The box that houses a spraying drone's valve electronics opens to the front, where it meets drifting mist, and needs a closure that can be taken off for service. Its rim is 84 × 40 mm outside with 4 mm corners. Pillars 7 mm across end level with the rim, 37.5 mm to each side of the centre and 15.5 mm above and below, with holes for 2.9 mm tapping screws. Each short side of the rim has two notches, 1.8 mm wide and 5 mm deep, 8 mm above and below the centre; in each lies a lead of two or three 1.2 mm cores. Between rim and closure goes a foam gasket 2 mm thick, which seals when squeezed by 30 per cent and must not be crushed. Forty a year.

Along the plain rim the seal depends on one size: 30 per cent off a 2 mm gasket leaves 1.4 mm. So four bosses, 1.4 mm high, stand on the inner face and land on the pillars. However hard the screws are driven, the foam is never squeezed further.

The lid alone does not close the notches. The foam can swell only 0.6 mm into them, and even three cores fill just 3.4 of a notch's 9 mm², so mist would get in beside the leads. Each lead is therefore bedded in neutral-cure silicone, which fills its notch flush with the rim and sets before the lid goes on. The gasket then bears on the filling as it does on the rim. The filling stays in the box when the lid comes off for service; only a lead that is changed has to be cut out and bedded afresh.

The bosses are 5.2 mm across, which leaves 1 mm round the 3.2 mm screw holes and fits on the 7 mm pillars. The plate follows the rim's outline, so the gasket is covered everywhere. It is 2 mm thick; over the 75 mm between the screws it may bow a little against the foam, which a spray test has to show.

Printing in nylon powder makes plate and bosses in one piece. The outer edge has a 0.4 mm chamfer.

The part in build123d (millimetres):

```python
"""Spray lid. Its bosses seat on the box's pillars, and set the gasket's squeeze.

Before it goes on, silicone fills the rim's notches round their leads, and sets."""

from build123d import *

M3_CLEAR = 3.2
LEAD_IN = 0.4
SPRAY_BOX = (84, 40, 30)
SPRAY_LID_T = 2
SPRAY_PILLAR = (37.5, 15.5)
LID_GAP = 1.4
LID_BOSS_D = 5.2
DOWN = (Align.CENTER, Align.CENTER, Align.MAX)


def corners(x, y):
    return [(x, y), (-x, y), (-x, -y), (x, -y)]


with BuildPart() as piece:
    with BuildSketch():
        RectangleRounded(*SPRAY_BOX[:2], 4)
    extrude(amount=SPRAY_LID_T)
    chamfer(piece.edges().group_by(Axis.Z)[-1], LEAD_IN)
    with Locations(*corners(*SPRAY_PILLAR)):
        Cylinder(LID_BOSS_D / 2, LID_GAP, align=DOWN)
        Hole(M3_CLEAR / 2)

result = piece.part
```
